Control surround on a centrifuge's sheet-metal front. Datum O: machine's centre plane, 4 mm above the panel's top face. The key plane falls forward from O at 42 degrees; x right, y up the slope, mm.
- Panel: level to 42 ahead of O, then drops 66.5 over 36, then vertical; x -202 to 368. Opening x -149 to 185, from 6 behind O to 10 below the lower fold; right of x 105 its front edge climbs the slope, from 8 above that fold to 60 at x 185. Deck edge 19 behind O.
- Keypad film, in the key plane: x -139.5 to 64, y -108 to -1.5.
- Keys, 9 across: y -96 at x -106.1, -76.7, -47.3, -17.9; x 10.5 at y -30.2, -45, -59.8, -74.6; x 26, 39.5, 53 at y -45, -59.8, -74.6; x 26, 53 at y -89.4. Film spans 16 free; it dips 0.5 at the key, under 0.3 at 6 from its centre.
- Display 124 x 70, centre (-62, -52), reaches the film.
- Board 4.6 below the plane, with click switches; M3 screws (-133, -9), (-40, -9), (56, -22), (-133, -99), (-62, -99), (39.5, -99).
- Ethanol wiping. 600 yearly.

The keys need a flat field at 42 degrees, while the panel behind is folded at other angles. The fascia therefore lies on the panel's faces and sinks through its opening to form that field, which sweeps up in a curve on the right. Such a shape with one even wall is a moulding, here in ABS V0. The outer edge and the openings have 1 degree of draft.

The wall is 4 mm. Bosses 8 mm across add 0.6 mm at the six screws, which brings the board to its 4.6 mm and gives depth for M3 inserts 4 mm long. Their holes come out under the film, which hides them.

Each key has a 12 mm hole, so that the film can give round the 9 mm key. Round it the face is sunk 0.3 mm, 16 mm across. Without that the film would bend over a 12 mm span, be stiffer and blunt the switch's click.

The display's opening is 125 x 71 mm, 0.5 mm clear all round. How ABS stands repeated ethanol wiping is to be tested.

The part in build123d (millimetres):

```python
"""Fascia."""

from functools import cache
from math import cos, radians, sin, tan
from build123d import *

X = Vector(1, 0, 0)
Z = Vector(0, 0, 1)
CUT = Mode.SUBTRACT
SHEET = 1.52
HEAVY = 6.35
LEFT = -202
RIGHT = 368
DECK = 305
FOOT_H = 25
FLOOR = FOOT_H + HEAVY
PANEL_TOP, NOSE_Y, PANEL_FOOT = DECK - 2.5, -322, -282
NOSE = [(-286, PANEL_TOP), (NOSE_Y, 236), (NOSE_Y, 107), (PANEL_FOOT, FLOOR)]
KEY_SLOPE = 42
FASCIA_WALL = 4
KEYS = Plane((0, -244, PANEL_TOP + FASCIA_WALL), X, (0, -sin(radians(KEY_SLOPE)), cos(radians(KEY_SLOPE))))
FASCIA_REAR = 11
FASCIA_EDGE = [(-186, -133), (-130, -143), (-60, -147), (20, -141), (128, -118), (260, -81), (352, -53)]
SCOOP = [(-145, 45), (-141, 0, 1), (76, 0, 40), (140, 26, 80), (210, 34)]
SCREEN, SCREEN_W, SCREEN_H, SCREEN_RIM = (-62, -52), 116, 62, 4
KEY_X, KEY_Y, KEY_DX, KEY_DY, SOFT_DX, SOFT_Y = 26, -45, 13.5, 14.8, 29.4, -96
KEY_AT = [*[(SCREEN[0] + SOFT_DX * (k - 1.5), SOFT_Y) for k in range(4)], *[(10.5, KEY_Y - KEY_DY * k) for k in range(-1, 3)],
          *[(KEY_X + KEY_DX * i, KEY_Y - KEY_DY * k) for k in range(3) for i in range(3)], *[(KEY_X + KEY_DX * i, KEY_Y - KEY_DY * 3) for i in (2, 0)]]
KEY_HOLE = 12
KEY_SPAN, KEY_SINK = 16, 0.3  # the fascia is sunk round each hole, where the film spans free
BOARD_GAP = 4.6
BOARD_SCREWS = [(-133, -9), (-40, -9), (56, -22), (-133, -99), (-62, -99), (39.5, -99)]


def outline(points):
    """A face through (x, y) corners; a third number rounds that corner."""
    with BuildSketch() as face:
        Polygon(*[p[:2] for p in points], align=None)
        for x, y, *radius in points:
            if radius:
                fillet(face.vertices().sort_by_distance((x, y, 0))[0], radius[0])
    return face.sketch if face.face().normal_at().Z > 0 else Sketch([-face.face()])


def turn_at(points, k):
    """1 where the line turns left at its corner k, -1 where it turns right."""
    a, b, c = (Vector(p[:2]) for p in points[k - 1:k + 2])
    return 1 if (b - a).cross(c - b).Z > 0 else -1


def parallel(points, gap):
    """The open line that runs gap to the left of points."""
    lefts = [Z.cross(Vector(b[:2]) - Vector(a[:2])).normalized() for a, b in zip(points, points[1:])]
    shifted = [Vector(p[:2]) + (m + n) * gap / (1 + m.dot(n)) for p, m, n in zip(points, lefts[:1] + lefts, lefts + lefts[-1:])]
    return [(s.X, s.Y, *[r - gap * turn_at(points, k) for r in p[2:]]) for k, (s, p) in enumerate(zip(shifted, points))]


def prism(face, plane, start, end):
    return extrude(plane.offset(start) * face, end - start, plane.z_dir, mode=Mode.PRIVATE)


def at(point, way=Z):
    return Plane(point, z_dir=way).location


def level(points, z):
    return [(x, y, z) for x, y in points]


def boss(points, way, d, length, mode=Mode.ADD):
    with Locations(*[at(p, way) for p in points]):
        Cylinder(d / 2, length, align=(Align.CENTER, Align.CENTER, Align.MIN), mode=mode)


def drill(points, way, d, depth):
    boss(points, way, d, depth, CUT)


@cache
def fascia_body(depth):
    """All that lies deeper than depth under the fascia's face."""
    nose = parallel([(-150, PANEL_TOP), (*NOSE[0], 2 * SHEET), (*NOSE[1], 2 * SHEET), (NOSE_Y, 100)], depth - FASCIA_WALL)
    scoop = parallel([(x, z, *[r + 0.5 for r in radius]) for x, z, *radius in SCOOP], -depth)
    body = prism(outline([*nose, (-150, 100)]), Plane.YZ, LEFT - 40, RIGHT + 40)
    return KEYS.to_local_coords(body) - prism(outline([*scoop, (scoop[-1][0], 60), (scoop[0][0], 60)]), Plane.XZ, -40, 180)


def fascia_edge(z):
    """The fascia's outline at height z over the keys, with 1 degree of draft."""
    grow, (left, _), (right, _) = -z * tan(radians(1)), FASCIA_EDGE[0], FASCIA_EDGE[-1]
    curve = [(x + grow * (2 * (x - left) / (right - left) - 1), y - grow, z) for x, y in FASCIA_EDGE]
    corners = [curve[-1], (right + grow, FASCIA_REAR + grow, z), (left - grow, FASCIA_REAR + grow, z), curve[0]]
    return Wire([Edge.make_spline(curve), *[Edge.make_line(a, b) for a, b in zip(corners, corners[1:])]])


with BuildPart() as fascia:
    add(fascia_body(0) - fascia_body(FASCIA_WALL))
    add(Solid.make_loft([fascia_edge(-60), fascia_edge(40)], ruled=True), mode=Mode.INTERSECT)
    boss(level(BOARD_SCREWS, -BOARD_GAP), Z, 8, 2)
    drill(level(BOARD_SCREWS, -BOARD_GAP), Z, 4, BOARD_GAP)
    with BuildSketch(Plane.XY.offset(-FASCIA_WALL)):
        with Locations(SCREEN):
            RectangleRounded(SCREEN_W + 2 * SCREEN_RIM + 1, SCREEN_H + 2 * SCREEN_RIM + 1, 1)
        with Locations(*KEY_AT):  # wider than the keys, so that the film can give
            Circle(KEY_HOLE / 2)
    extrude(amount=FASCIA_WALL, taper=-1, mode=CUT)
    drill(level(KEY_AT, 0), -Z, KEY_SPAN, KEY_SINK)

result = fascia.part
```
